- Battery door in the belly of a toy quadcopter, opened by a child's finger without tools, often daily.
- Datum: hinge axis, z toward the inside, y toward the latch. The belly's surface is at z -2.
- Hinge: 1.5 mm steel pin across the belly; the door swings 95 degrees.
- Opening: 26 mm wide, ending at y 65.5; a 9.6 mm wide slot runs on to y 71.4.
- Catch: shell edge at y 71.4, upper face at z 2.1. Beyond it is a 12 mm wide finger recess.
- Battery: 25 x 52 mm, 26 g, y 2.3 to 54.3, lying at z 0. Foam above presses it down and gives 0.4 mm more.
- Connector: loose behind the battery at y 61.6, underside at z 7.1; to be kept up.
- Nothing may stand below the belly.
- 100,000 a year; two mould slides at most.

Daily use calls for a latch that keeps its spring, so the door is ABS, which is stiffer than PP and creeps less. Hinge, plate and latch are one moulding. Two slides core the hinge eyes, 1.7 mm for the 1.5 mm pin.

The plate is 25.6 mm wide and 1.1 mm thick, growing to 2 mm at the hinge. Two low rails carry the battery at its height, and an upright tongue keeps the connector in its place.

The latch is a U-shaped spring, 1.6 mm thick and 9 mm wide. Folding it gives a long bending length in little room. Its barb overlaps the catch by 0.8 mm. To shut the door, a thumb pushes it up to 0.4 mm into the foam's give and the barb drops over the edge. The release tab ends 0.3 mm inside the belly's surface. I expect it to need about 5 N, to be tested.

CAD program (CadQuery, mm):

```python
"""Hatch."""

import math
import cadquery as cq

DRAFT = 0.7
BELLY_Z = -16.5
CELL_H = 10
BAY_W = 26
BAY_FRONT = -30.5
BAY_REAR = 36
BAY_ROOF = -2.3
STOP_W = 8
HATCH_WALL, HATCH_ROOT, HATCH_TAPER, HATCH_LAP, RAIL_X, HATCH_OVERTRAVEL = 1.1, 2, (4, 24), 1, 8, 0.4
CELL_Z = BELLY_Z + HATCH_ROOT
HINGE_R = 2
HINGE_BORE = 1.7
KNUCKLE_W = 8
HATCH_GAP = 0.2
HINGE_Y, HINGE_Z = BAY_FRONT + HINGE_R + HATCH_GAP, BELLY_Z + HINGE_R
LATCH_W = 9
LATCH_T = 1.6
LATCH_Y = 39.7
LATCH_R = 2.5
LATCH_TOP = -4.5
LATCH_SPLAY = 0.7
BARB = 0.8
BARB_H = 3.2
BARB_GAP = 0.05
CATCH_Y = 43.1
CATCH_Z = -12.4
TAB_Z = BELLY_Z + 0.3
POWER_SOCKET = (7, 8, 4.4)
POWER_Y = 33.3
POWER_Z = (BAY_ROOF + CELL_Z + CELL_H) / 2
SLOPE = math.tan(math.radians(DRAFT))


def rib(x0, x1, y0, y1, tip, root):
    """A drafted rib: x0 to x1 by y0 to y1 at the height tip, wider toward root."""
    g = SLOPE * (tip - root)
    return (
        cq.Workplane("XY", origin=((x0 + x1) / 2, (y0 + y1) / 2, root))
        .rect(x1 - x0 + 2 * g, y1 - y0 + 2 * g)
        .workplane(offset=tip - root)
        .rect(x1 - x0, y1 - y0)
        .loft(ruled=True)
    )


def knuckle_bore(side, reach):
    """A drafted bore along the hinge axis, wider toward the outside."""
    start = half - KNUCKLE_W
    depth = reach - start
    cone = cq.Solid.makeCone(
        HINGE_BORE / 2, HINGE_BORE / 2 + SLOPE * depth, depth,
        cq.Vector(side * start, 0, 0), cq.Vector(side, 0, 0),
    )
    return cq.Workplane(obj=cone)


half, length, floor = BAY_W / 2 - HATCH_GAP, BAY_REAR + HATCH_LAP - HINGE_Y, -HINGE_R
y, top, plate, pocket = LATCH_Y - HINGE_Y, LATCH_TOP - HINGE_Z, floor + HATCH_WALL, POWER_Y - HINGE_Y
inner, outer = y - LATCH_R, y + LATCH_R

# the plate with its hinge barrel
part = (
    cq.Workplane("YZ")
    .moveTo(0, floor)
    .lineTo(length, floor)
    .lineTo(length, plate)
    .lineTo(HATCH_TAPER[1], plate)
    .lineTo(HATCH_TAPER[0], floor + HATCH_ROOT)
    .lineTo(HINGE_R, floor + HATCH_ROOT)
    .threePointArc((-HINGE_R * math.sqrt(0.5), HINGE_R * math.sqrt(0.5)), (0, floor))
    .close()
    .extrude(half, both=True)
)

for x in (-RAIL_X, RAIL_X):  # the cell lies on these
    part = part.union(rib(x - HATCH_WALL / 2, x + HATCH_WALL / 2, HATCH_TAPER[0] + 1, BAY_REAR - HINGE_Y - 1,
                          floor + HATCH_ROOT, floor + HATCH_WALL / 2))
part = part.union(rib(-STOP_W / 2, STOP_W / 2, pocket - HATCH_WALL / 2, pocket + HATCH_WALL / 2,
                      POWER_Z - POWER_SOCKET[1] / 2 - HATCH_OVERTRAVEL - HINGE_Z,
                      floor + HATCH_WALL / 2))  # keeps the connector in its pocket

# the gap between the knuckles, and the hinge bores
part = (
    part
    .cut(cq.Workplane("XY").box(2 * (half - KNUCKLE_W), 3 * HINGE_R, HINGE_R + 1, centered=(True, True, False)))
    .cut(cq.Workplane("YZ").circle(HINGE_BORE / 2).extrude(half, both=True))
    .cut(knuckle_bore(-1, BAY_W))
    .cut(knuckle_bore(1, BAY_W))
)

# the U spring with its barb and sunk tab: 5 N free it
lean, barb_z, barb_y, leg, tab = 0.12, CATCH_Z + BARB_GAP - HINGE_Z, CATCH_Y + BARB - HINGE_Y, outer + LATCH_SPLAY, TAB_Z - HINGE_Z
latch = (
    cq.Workplane("YZ")
    .moveTo(inner, top)
    .lineTo(inner - lean, plate)
    .lineTo(length - 1, plate)
    .lineTo(length - 1, floor)
    .lineTo(inner + LATCH_T - lean, floor)
    .lineTo(inner + LATCH_T, top)
    .threePointArc((y, top + LATCH_R - LATCH_T), (outer - LATCH_T, top))
    .lineTo(leg - LATCH_T, barb_z)
    .lineTo(leg - LATCH_T + lean, tab)
    .lineTo(leg - lean, tab)
    .lineTo(leg, barb_z)
    .lineTo(barb_y, barb_z)
    .lineTo(barb_y, barb_z + 0.4)
    .lineTo(outer + LATCH_SPLAY / 2, barb_z + BARB_H)
    .lineTo(outer, top)
    .threePointArc((y, top + LATCH_R), (inner, top))
    .close()
    .extrude(LATCH_W / 2, both=True)
)

result = part.union(latch)
```
